Fingers and dust have to be kept off a toothed belt drive. Design its housing. Datum: the screw pulley's axis, and the face of the plate that the housing stands on. The second pulley is at u 85. Pulley flanges are 42 mm across, the belt is 40.5 mm over its back, and the longest hub reaches 31.5 mm from the plate. When the belt is tensioned, the screw pulley can end up 2 mm either side of its place along u. The plate covers u −31.5 to 115 and v ±31. M4 screws come through it at u 48, v ±26, and 3 mm dowels stand 5 mm out of it at u 35, v ±26. A neighbouring machine begins 47 mm from the plate. Nothing but the guard's own weight loads it. Yearly need: 300.

At 300 a year a casting die would not pay, so the housing is one piece pocketed from 6061-T6 plate. It follows the plate's outline and is 36 mm deep. With a 3 mm floor, 33 mm is left inside, 1.5 more than the longest hub needs.

Walls are 3 mm at both ends. Between u 29 and 55 they thicken to 9 mm lugs, which hold the M4 threads, 10 deep, with 2 mm of metal on the inner side. The dowel holes lie in the same lugs, 6 deep and 0.1 loose, so the housing finds its place and still slides off the dowels. It can't come off with the neighbouring machine in place, though: it must be drawn 31.5 mm to clear the longest hub, and 47 − 36 leaves it 11. Before the belt can be reached, the axis and that machine have to be moved at least 21 mm further apart.

The lugs leave a passage 44 mm high, which clears the belt by 1.75 mm on each side. Round each pulley the pocket opens to 56 mm, with 6.5 mm corners for a stout cutter. Screws enter from behind, so the outside has no holes, only 2 mm chamfers.

The model, in FreeCAD:

```python
"""Belt housing."""

import FreeCAD as App
import Part
from FreeCAD import Vector

PITCH = {2.5: 0.45, 3: 0.5, 4: 0.7, 5: 0.8, 6: 1}
TAP_DRILL = {2.5: 2.05, 3: 2.5, 4: 3.3, 5: 4.2, 6: 5}
MOTOR_Y = 85
HOUSING_L = 36
HOUSING_Y = (-31.5, 115)
HOUSING_H = 62
HOUSING_CHAMFER = 2
HOUSING_WALL, HOUSING_R, HOUSING_LUG_Y, HOUSING_LUG_H, HOUSING_THREAD = 3, 6.5, (29, 55), 9, 10
DOWEL_D = 3
DOWEL_PLAY = 0.1
DOWEL_DEPTH = 6
HOUSING_SCREWS, DOWELS = [(48, s * 26) for s in (-1, 1)], [(35, s * 26) for s in (-1, 1)]
Z = Vector(0, 0, 1)


def drill(solid, points, way, d, depth):
    """Holes that go depth into a face which looks that way."""
    return solid.cut([Part.makeCylinder(d / 2, depth, p, way * -1) for p in points])


def core_depth(size, depth):
    return depth + 2 * PITCH[size]


def tap(solid, points, way, size, depth):
    """Blind threads, with the core hole under them."""
    solid = drill(solid, points, way, size, depth)
    return drill(solid, points, way, TAP_DRILL[size], core_depth(size, depth))


def upright(solid):
    return [e for e in solid.Edges if e.BoundBox.ZLength > 1]


def span(u, v, depth, r=0):
    """A block between two pairs of limits, from z = 0 down to depth."""
    block = Part.makeBox(u[1] - u[0], v[1] - v[0], depth, Vector(u[0], v[0], -depth))
    if r:
        block = block.makeFillet(r, upright(block))
    return block


def about(width, middle=0):
    return middle - width / 2, middle + width / 2


def housing_body():
    body = span(HOUSING_Y, about(HOUSING_H), HOUSING_L)
    body = body.makeChamfer(HOUSING_CHAMFER, upright(body))
    bottom = [e for e in body.Edges if e.CenterOfMass.z < -HOUSING_L + 0.01]
    return body.makeChamfer(HOUSING_CHAMFER, bottom)


def housing_room():
    top = HOUSING_H / 2
    depth = HOUSING_L - HOUSING_WALL
    room = span((0, MOTOR_Y), about(HOUSING_H - 2 * HOUSING_LUG_H), depth)
    ends = [
        span((HOUSING_Y[0] + HOUSING_WALL, HOUSING_LUG_Y[0]), about(2 * (top - HOUSING_WALL)), depth, HOUSING_R),
        span((HOUSING_LUG_Y[1], HOUSING_Y[1] - HOUSING_WALL), about(2 * (top - HOUSING_WALL)), depth, HOUSING_R),
    ]
    return room.multiFuse(ends).removeSplitter()


housing = housing_body().cut(housing_room())
housing = tap(housing, [Vector(u, v, 0) for u, v in HOUSING_SCREWS], Z, 4, HOUSING_THREAD)
housing = drill(housing, [Vector(u, v, 0) for u, v in DOWELS], Z, DOWEL_D + DOWEL_PLAY, DOWEL_DEPTH)

result = housing
Part.show(result)
```
